The middle section of a small servo's housing holds its motor, sensor and gear shafts. Heights z run from the servo's underside, x from the case centre toward the output; shafts lie on y=0.

- Seams: z=5.6, 40.7×20 mm; z=26.8, 40.3×19.6 mm.
- Top case, located by a lip on this piece: 40.5×19.8 mm outside and 38.1×17.4 mm inside at the upper seam.
- Motor, x=−9.75: 17×18 mm, face z=21.6, boss 4.8 mm, M1.6 screws y=±5.5. Its pinion (3.47 mm, z=24–26) meshes with a 15.6 mm wheel at x=−0.75, z=24.5–25.5.
- Gear pin above the motor: 1.5 mm, foot z=28.9. A gear turning round it leaves 7.6 mm bore, z=26–30.45.
- Pin bush, x=−0.75: 4×2 mm, foot z=22.45, 140 N.
- Output bearing, x=10.25: bore 6 mm, z=26–29, up to 320 N.
- Output wheel, on the same axis: 16.85 mm, z=27.7–33.
- Potentiometer below it: 12×4.4 mm, face z=22.6, neck 3.9 mm; 2 mm screws x=4.85, y=±5.9.
- Board: top z=5.6, 1.1 mm holes x=2 and 11.25, y=−7.1.
- Case screws: 2 mm, x=±17.65, y=±7.3.
- Lead grommet: neck 6.2×4 mm, output end, lower seam.
- 50,000 yearly; any mould must open straight.

This piece places the lower end of every shaft, so I mould it in PA6-GF30, which is stiff and repeats well at 50,000 a year. A gear floor from z = 22.6 to 24.1 divides motor from gears.

The pin above the motor has to stand over a turning pinion. A hollow tower, 7 mm across at its foot, covers the pinion and holds the pin in its roof, with about 0.3 mm to the gear round it. The wheel's rim comes within 1.2 mm of the motor axis, so that side of the tower is open. The window continues down through the floor, so a straight core can form it.

The tower's 4.85 mm bore also centres the motor's boss. At the output, a hollow boss of 5.99 mm takes the bearing's inner ring and lets the potentiometer's shaft through. Its shoulder is cut back on one side to clear the wheel.

Corner columns guide the long screws. Two pegs with crush ribs hold the board, and a notch at the lower seam takes the grommet.

The model, in build123d:

```python
"""Middle case."""

import math
from collections import namedtuple
from build123d import *

CASE_L, CASE_W, CORNER_R = 40.5, 19.8, 1.2  # the top case at the top seam; draft brings this piece to 40.3 x 19.6 there
BASE_L, BASE_W = 40.7, 20.0  # at the bottom seam
WALL, DRAFT = 1.2, 0.5
LOW_SEAM, TOP_SEAM, SEAM_BEVEL = 5.6, 26.8, 0.15
LIP_H, LIP_T, LIP_PLAY = 0.9, 0.85, 0.05  # locating lips at both seams; they seal nothing
TOP_LIP_GAP, LIP_RELIEF, LIP_LEAD = 24.6, (14.6, 8.4), 0.25  # the top lip is open between its ends, and low under the output wheel
SCREW_X, SCREW_Y = 17.65, 7.3  # case screws
SCREW_HOLE = 2.2
PILOT_D = 1.6
COLUMN_R = 2.0
PILOT_BOSS_R = 1.75
RIB_T = 1.0
OUT_CENTRES = 11
PIN_CENTRES = 9
OUT_X = CASE_L / 2 - 10
CENTRE_X = OUT_X - OUT_CENTRES
FAR_X = CENTRE_X - PIN_CENTRES
FLOOR_TOP, FLOOR_UNDER, MOTOR_SEAT, FLOOR_RIB_H = 24.1, 22.6, 21.6, 1.3  # gear floor
CENTRE_PIN_D = 2.0
FAR_PIN_D = 1.5
SEAT_PLAY = 0.01
Bush = namedtuple("Bush", "d bore length")
CENTRE_BUSH = Bush(4.0, CENTRE_PIN_D + SEAT_PLAY, 2.0)
LOW_BUSH_Z = 22.45
BUSH_PRESS = 0.035
BOSS_WALL = 1.1
TOWER_D, TOWER_BORE, WINDOW_X, WINDOW_TOP = 7.0, 4.85, 1.1, 28.0  # tower over the motor pinion
TOWER_ROOF, TOWER_TOP, SOCKET_D = 28.9, 30.4, 4.2
FILM, GEAR_GAP = 0.05, 0.5
WHEEL_1_T = 1.0
WHEEL_2_T = 1.2
GEAR_1_Z = LOW_BUSH_Z + CENTRE_BUSH.length + FILM
GEAR_2_Z = GEAR_1_Z + WHEEL_1_T + GEAR_GAP
GEAR_3_Z = WHEEL_4_Z = GEAR_2_Z + WHEEL_2_T + GEAR_GAP
BEARING_BORE = 6.0
BEARING_W = 3.0
RACE_D = 7.1
LOW_BEARING_Z = 26.0
RING_SLIP = 0.01
MOTOR_D = 17.0
MOTOR_SCREW_Y = 5.5
MOTOR_SCREW_D = 1.6
MOTOR_SCREW_HEAD = 3.2
MOTOR_SCREW_Z = FLOOR_TOP - 0.4
POT_H = 4.4
POT_BUSH = 3.9
POT_EAR = (-5.4, 5.9)
POT_Z = FLOOR_UNDER - POT_H
BOARD_T = 1.0
BOARD_Z = LOW_SEAM - BOARD_T
LEDGE_X = (2.0, 11.25)
LEDGE_T = 1.0
LEDGE_Y = 7.6
PEG_Y, PEG_HOLE, PEG_D, PEG_TIP = -7.1, 1.1, 1.0, 0.7  # two of the ledges end in pegs, which locate the board and hold it until the cover is on
PEG_PRESS, PEG_RIB_R = 0.1, 0.28  # six crush ribs on each take up the scatter of moulding and drilling
NECK_W = 6.2
NECK_H = 4.0
UP = (Align.CENTER, Align.CENTER, Align.MIN)
CORNERS = [(sx * SCREW_X, sy * SCREW_Y) for sx in (1, -1) for sy in (1, -1)]
POT_SCREWS = [(OUT_X + POT_EAR[0], side * POT_EAR[1]) for side in (1, -1)]
MOTOR_SCREWS = [(FAR_X, side * MOTOR_SCREW_Y) for side in (1, -1)]
PEGS = [(x, PEG_Y) for x in LEDGE_X]


def level(z):
    return Plane.XY.offset(z)


def under(z):
    """A level that looks down, for what hangs from it."""
    return Plane((0, 0, z), x_dir=(1, 0, 0), z_dir=(0, 0, -1))


def lean(height, angle=DRAFT):
    """How far a drafted wall moves over a height."""
    return height * math.tan(math.radians(angle))


def case_outline(length, width, inset=0.0):
    with BuildSketch() as outline:
        RectangleRounded(length - 2 * inset, width - 2 * inset, max(CORNER_R - inset, 0.4))
    return outline.sketch


def corner_blocks(r, reach=3.0):
    """Four blocks that fill the case's corners, rounded about the screws."""
    with BuildSketch() as blocks:
        with Locations(*[(x + math.copysign(reach / 2, x), y + math.copysign(reach / 2, y)) for x, y in CORNERS]):
            RectangleRounded(2 * r + reach, 2 * r + reach, r)
    return blocks.sketch


def room_outline(length, width, inset, corner_r):
    """The inside of a case piece, between its corner blocks."""
    with BuildSketch() as inside:
        Rectangle(length - 2 * inset, width - 2 * inset)
        add(corner_blocks(corner_r), mode=Mode.SUBTRACT)
    return inside.sketch


def room(plane, depth, length, width, inset, corner_r, floor_r=WALL / 3):
    """The same room, drafted from its mouth and rounded at its floor."""
    with BuildPart() as hollow:
        for z in (0, depth):
            with BuildSketch(plane.offset(z)):
                add(room_outline(length, width, inset + lean(z), corner_r + lean(z)))
        loft(ruled=True)
        if floor_r:
            fillet(hollow.faces().sort_by(Axis(plane.origin, plane.z_dir))[-1].edges(), floor_r)
    return hollow.part


def turned(*points):
    """Half section (radius, z) of a round piece."""
    with BuildSketch(Plane.XZ) as section:
        Polygon(*points, align=None)
    return section.sketch


def board_peg():
    """A pointed peg through the board, with six crush ribs."""
    r = (PEG_HOLE + PEG_PRESS) / 2
    with BuildPart() as peg:
        with BuildSketch(under(LOW_SEAM)):
            Circle(PEG_D / 2)
            with PolarLocations(r - PEG_RIB_R, 6, start_angle=90):
                Circle(PEG_RIB_R)
        extrude(amount=BOARD_T + PEG_TIP)
        revolve(turned((r + 0.1, BOARD_Z + 0.2), (PEG_D / 4, BOARD_Z - PEG_TIP), (PEG_HOLE, BOARD_Z - PEG_TIP)), Axis.Z, mode=Mode.SUBTRACT)
    return peg.part


def tower_window():
    """The side of the tower that is open toward gear 1, from below the floor to the roof."""
    with BuildPart() as window:
        with Locations((FAR_X, 0, MOTOR_SEAT)):
            Cone(TOWER_D / 2 + 0.3, TOWER_D / 2 + 0.05, WINDOW_TOP - MOTOR_SEAT, align=UP)
        split(bisect_by=Plane((FAR_X + WINDOW_X, 0, WINDOW_TOP), z_dir=(1, 0, -lean(1))))
    return window.part


def lead_notch():
    """The grommet's notch in the end wall."""
    with BuildPart() as notch:
        with BuildSketch(level(LOW_SEAM)):
            with Locations((BASE_L / 2, 0)):
                Rectangle(5, NECK_W + 0.05)
        extrude(amount=NECK_H, taper=2 * DRAFT)
    return notch.part


height, inset = TOP_SEAM - LOW_SEAM, WALL + LIP_PLAY
with BuildPart() as case:
    with BuildSketch(level(LOW_SEAM)):
        add(case_outline(BASE_L, BASE_W))
    extrude(amount=height, taper=DRAFT)
    chamfer(case.edges().filter_by(Plane.XY), SEAM_BEVEL)
    # Room for motor, potentiometer and board, between the screw columns
    add(room(level(LOW_SEAM), FLOOR_UNDER - LOW_SEAM, BASE_L, BASE_W, inset, COLUMN_R), mode=Mode.SUBTRACT)
    # Gear floor, and a lip into the top case round each end
    with BuildSketch(level(FLOOR_TOP)):
        add(room_outline(CASE_L, CASE_W, WALL + 0.1, COLUMN_R))
    extrude(amount=TOP_SEAM - FLOOR_TOP, mode=Mode.SUBTRACT)
    with BuildSketch(level(FLOOR_TOP)):
        add(room_outline(CASE_L, CASE_W, inset, PILOT_BOSS_R + 0.1))
        Rectangle(CASE_L - 2 * (inset + LIP_T), CASE_W - 2 * (inset + LIP_T), mode=Mode.SUBTRACT)
        Rectangle(TOP_LIP_GAP, CASE_W, mode=Mode.SUBTRACT)
    extrude(amount=TOP_SEAM + LIP_H - FLOOR_TOP)
    lip_edges = case.edges().group_by(Axis.Z)[-1].filter_by(GeomType.LINE)
    chamfer([e for e in lip_edges if abs(e.center().X) > CASE_L / 2 - inset - 0.01 or abs(e.center().Y) > CASE_W / 2 - inset - 0.01], LIP_LEAD)
    # The lip is lowered where the output wheel passes over it
    with BuildSketch(level(WHEEL_4_Z - GEAR_GAP)):
        Rectangle(LIP_RELIEF[0], CASE_W, align=(Align.MIN, Align.CENTER))
        Rectangle(CASE_L / 2, LIP_RELIEF[1], align=(Align.MIN, Align.CENTER))
    extrude(amount=LIP_H, mode=Mode.SUBTRACT)
    # Partition beside the motor, and ledges over the board
    with BuildSketch(under(FLOOR_UNDER)):
        with Locations((FAR_X + MOTOR_D / 2 + 0.7, 0)):
            Rectangle(WALL, CASE_W - WALL)
    extrude(amount=11, taper=DRAFT)
    with BuildSketch(under(FLOOR_UNDER)):
        with Locations(*[(x, -LEDGE_Y - 0.7) for x in LEDGE_X]):
            Rectangle(LEDGE_T + 0.2, 1.8)
        with Locations(*[(x, -y + 0.6) for x, y in PEGS]):
            Rectangle(PEG_HOLE + 0.45, 2.8)
    extrude(amount=FLOOR_UNDER - LOW_SEAM, taper=DRAFT)
    with Locations(*PEGS):
        add(board_peg())
    # Motor seat, and the boss for the centre pin's bush
    with BuildSketch(level(MOTOR_SEAT)):
        with Locations((FAR_X, 0)):
            Circle(TOWER_D / 2 + 0.9)
            SlotCenterToCenter(2 * MOTOR_SCREW_Y, 3.8, rotation=90)
        with Locations((CENTRE_X, 0)):
            Circle(CENTRE_BUSH.d / 2 + BOSS_WALL)
    extrude(amount=FLOOR_UNDER - MOTOR_SEAT)
    with Locations((CENTRE_X, 0, LOW_BUSH_Z)):
        Cylinder((CENTRE_BUSH.d - BUSH_PRESS) / 2, CENTRE_BUSH.length, align=UP, mode=Mode.SUBTRACT)
    # Tower over the motor pinion: gear 1 reaches through its window, and its roof holds the far pin
    with Locations((FAR_X, 0, FLOOR_TOP)):
        Cone(TOWER_D / 2, TOWER_D / 2 - lean(TOWER_ROOF - FLOOR_TOP, 1), TOWER_ROOF - FLOOR_TOP, align=UP)
    with Locations((FAR_X, 0, TOWER_ROOF)):
        Cylinder(SOCKET_D / 2, TOWER_TOP - TOWER_ROOF, align=UP)
        Cylinder(FAR_PIN_D / 2, TOWER_TOP - TOWER_ROOF, align=UP, mode=Mode.SUBTRACT)
    with Locations((FAR_X, 0, MOTOR_SEAT)):
        Cone(TOWER_BORE / 2, TOWER_BORE / 2 - lean(WINDOW_TOP - MOTOR_SEAT), WINDOW_TOP - MOTOR_SEAT, align=UP, mode=Mode.SUBTRACT)
    add(tower_window(), mode=Mode.SUBTRACT)
    # Hollow boss for the lower bearing, ribbed to the walls; its shoulder is cut back to clear gear 1
    with BuildSketch(level(FLOOR_TOP)):
        with Locations((OUT_X, 0)):
            Circle(RACE_D / 2)
        with Locations((OUT_X - BEARING_BORE / 2 - 1.01, 0)):
            Rectangle(2, RACE_D, mode=Mode.SUBTRACT)
    extrude(amount=LOW_BEARING_Z - FLOOR_TOP)
    with BuildSketch(level(FLOOR_TOP)):
        with Locations((OUT_X, 0)):
            Rectangle(RIB_T, CASE_W - WALL)
            Rectangle(CASE_L / 2 - OUT_X - WALL, RIB_T, align=(Align.MIN, Align.CENTER))
    extrude(amount=FLOOR_RIB_H, taper=DRAFT)
    with Locations((OUT_X, 0, LOW_BEARING_Z)):
        Cylinder((BEARING_BORE - RING_SLIP) / 2, BEARING_W, align=UP)
    chamfer(case.edges().filter_by(GeomType.CIRCLE).filter_by_position(Axis.Z, TOWER_ROOF + 0.1, TOWER_TOP - 0.1), 0.2)
    with Locations((OUT_X, 0, FLOOR_UNDER)):
        pilot_r, pilot_l = POT_BUSH / 2 + 0.025, LOW_BEARING_Z + BEARING_W - FLOOR_UNDER
        Cone(pilot_r, pilot_r - lean(pilot_l), pilot_l, align=UP, mode=Mode.SUBTRACT)
        Cone(pilot_r + 0.3, pilot_r - 0.1, 0.4, align=UP, mode=Mode.SUBTRACT)
    # Bosses for the potentiometer's screws
    with BuildSketch(under(FLOOR_UNDER)):
        with Locations(*[(x, y + math.copysign(2.2, y)) for x, y in POT_SCREWS]):
            Rectangle(LEDGE_T, 1.8)
    extrude(amount=POT_H, taper=DRAFT)
    with Locations(*[(x, y, POT_Z) for x, y in POT_SCREWS]):
        Cone(1.8, 1.8 + lean(POT_H), POT_H, align=UP)
    with Locations(*[(x, y, POT_Z) for x, y in POT_SCREWS]):
        Cylinder(PILOT_D / 2, FLOOR_TOP - POT_Z, align=UP, mode=Mode.SUBTRACT)
    # Holes for the motor's screws, and for the case screws, cored from both ends
    with Locations(*[(x, y, MOTOR_SEAT) for x, y in MOTOR_SCREWS]):
        Cylinder(MOTOR_SCREW_D / 2 + 0.1, FLOOR_TOP - MOTOR_SEAT, align=UP, mode=Mode.SUBTRACT)
    with Locations(*[(x, y, MOTOR_SCREW_Z) for x, y in MOTOR_SCREWS]):
        Cylinder(MOTOR_SCREW_HEAD / 2 + 0.1, FLOOR_TOP - MOTOR_SCREW_Z, align=UP, mode=Mode.SUBTRACT)
    waist, mouth = SCREW_HOLE / 2 - 0.025, SCREW_HOLE / 2 - 0.025 + lean(height / 2)
    with Locations(*[(x, y, LOW_SEAM) for x, y in CORNERS]):
        Cone(mouth, waist, height / 2, align=UP, mode=Mode.SUBTRACT)
    with Locations(*[(x, y, LOW_SEAM + height / 2) for x, y in CORNERS]):
        Cone(waist, mouth, height / 2, align=UP, mode=Mode.SUBTRACT)
    add(lead_notch(), mode=Mode.SUBTRACT)

result = case.part
```
